During launch a 2.85 kg drum, the tip mass of a satellite's boom, is drawn down onto this neck with 1,200 N, and in orbit it must lift off freely in vacuum. The neck stands on a flat deck with six M4 threads on a 234 mm circle, and the drum's flat underside lies 89 mm above that deck, with a centring cone below it that narrows from 205 to 202 mm over 4 mm. Inside, a switch bracket reaches 99.3 mm from the axis and a lining 0.8 mm thick must fit round it; 10 g across pushes with 280 N, 42 mm above the seat, and two necks are needed a year.

The neck needs a true seat and cone, so it is turned from thick-walled 6061-T6 tube. The bore is 202 mm, which takes bracket and lining, and the wall is 6 mm. A flat about 4 mm wide carries the drum, and the matching cone inside it centres the drum without gripping.

Six windows, each 48 mm wide and open at the top, take out 0.39 kg and leave six fingers about 60 mm wide. Preload puts only 1,200/(6 × 60 × 6) = 0.6 MPa on them. Sideways, each finger carries 47 N over 84 mm, at most 11 MPa if it bends as a flat strip.

The 252 mm flange is 5 mm thick, and its screws stand in front of the windows. Tumbling breaks the edges after milling. Bare aluminium faces pressed together in vacuum can weld cold, so the neck still needs anodising.

CAD program (FreeCAD, mm):

```python
"""Drum neck."""

from math import cos, radians, sin

import FreeCAD as App
import Part
from FreeCAD import Vector

CLEAR = {2.5: 2.9, 3: 3.4, 4: 4.5, 5: 5.5, 6: 6.6}
NECK_D, NECK_WALL, NECK_H, NECK_FLANGE, NECK_FLANGE_T, NECK_PCD, WINDOW_W = 214, 6, 89, 252, 5, 234, 48
SEAT = 4
SEAT_LEAN = 1.5


def polar(radius, bearing):
    return radius * cos(radians(bearing)), radius * sin(radians(bearing))


def circle_of(diameter, count, start=0):
    return [polar(diameter / 2, start + 360 * i / count) for i in range(count)]


def turned(*points, edge=0.0):
    """A half section through (radius, z) for revolving, its outer square corners broken by edge."""
    area = sum(a[0] * b[1] - b[0] * a[1] for a, b in zip(points, points[1:] + points[:1]))
    outline = []
    for before, here, after in zip(points[-1:] + points[:-1], points, points[1:] + points[:1]):
        corner = Vector(*here)
        into, away = (corner - Vector(*before)).normalize(), (Vector(*after) - corner).normalize()
        square = edge and here[0] > 0 and abs(into.dot(away)) < 1e-6 and into.cross(away).z * area > 0
        outline += [corner - into * edge, corner + away * edge] if square else [corner]
    section = [Vector(p.x, 0, p.y) for p in outline]
    return Part.Face(Part.makePolygon(section + section[:1]))


def holes_at(d, points):
    return [Part.makeCylinder(d / 2, NECK_FLANGE_T + 2, Vector(x, y, -1)) for x, y in points]


outer, inner = NECK_D / 2, NECK_D / 2 - NECK_WALL
section = turned((inner, 0), (NECK_FLANGE / 2, 0), (NECK_FLANGE / 2, NECK_FLANGE_T), (outer, NECK_FLANGE_T), (outer, NECK_H),
                 (inner + SEAT_LEAN, NECK_H), (inner, NECK_H - SEAT), edge=0.5)
neck = section.revolve(Vector(0, 0, 0), Vector(0, 0, 1), 360)

window = Part.makeBox(40, WINDOW_W, NECK_H, Vector(outer - 20, -WINDOW_W / 2, NECK_FLANGE_T))
neck = neck.cut([window.rotated(Vector(0, 0, 0), Vector(0, 0, 1), 60 * i) for i in range(6)])
neck = neck.cut(holes_at(CLEAR[4], circle_of(NECK_PCD, 6)))

result = neck.removeSplitter()
Part.show(result)
```
